Where a light stand's leg hinges in its fork, a small piece on each side of the leg keeps metal off metal. Six per stand make 60,000 a year.

- Leg: aluminium tube, 19.05 mm outside, 0.9 mm wall, with a 7 mm hole through both walls.
- Fork: flat, parallel cheeks, 21.15 mm apart and centred on the leg. In the rear fork one cheek stands 1.5 mm further off; the piece on that side bears on the end of a steel sleeve round the screw, 8 mm outside and 5.2 mm inside.
- Pivot: an M5 screw through cheeks, leg and both pieces.
- The leg swings through about 50 degrees, thousands of times, without grease.
- Each piece carries about 27 N across the screw.
- It must stay on the leg while the leg is put into the fork.

A round tube between flat cheeks touches only along a line, and its 0.9 mm wall would wear on the screw. So this piece is flat on one side and hollowed to the tube's radius on the other: a saddle, 11 mm across and 1 mm thick at its thinnest. Two of them make the leg 21.05 mm wide, which leaves 0.05 mm at each cheek. On the rear leg's sleeve side the flat face takes the whole end of the sleeve instead.

A 7.05 mm neck presses into the leg's 7 mm hole and holds the bush during assembly. Its 5.1 mm bore runs on the screw over 4 mm of length. The neck also spreads the load on the thin wall: 27 N on 7 x 0.9 mm is about 4 MPa. A 0.3 mm chamfer starts it in the hole.

Nylon runs dry on a metal cheek. The mould parts at the flat face and needs no slides, which keeps a 60,000-a-year piece cheap.

CAD program (CadQuery, mm):

```python
"""Leg bush. A saddle between a leg and its fork; its neck lines the leg's hole and keeps the thin wall off the screw."""

import cadquery as cq

LEG_D = 19.05
PIVOT_HOLE = {4: 4.1, 5: 5.1}
MOUTH = 0.3
BUSH_D, BUSH_T, BUSH_L, BUSH_HOLE, BUSH_GRIP = 11, 1, 4, 7, 0.05
BUSH_Y = LEG_D / 2 + BUSH_T

leg = cq.Workplane("XZ", origin=(0, 0, -BUSH_Y)).circle(LEG_D / 2).extrude(LEG_D / 2, both=True)
neck = cq.Workplane("XY").circle((BUSH_HOLE + BUSH_GRIP) / 2).extrude(-BUSH_L)

bush = (
    cq.Workplane("XY")
    .circle(BUSH_D / 2)
    .extrude(-BUSH_L)
    .cut(leg)
    .union(neck)
    .faces("<Z")
    .edges()
    .chamfer(MOUTH)
    .faces(">Z")
    .workplane(origin=(0, 0, 0))
    .hole(PIVOT_HOLE[5])
)

result = bush
```
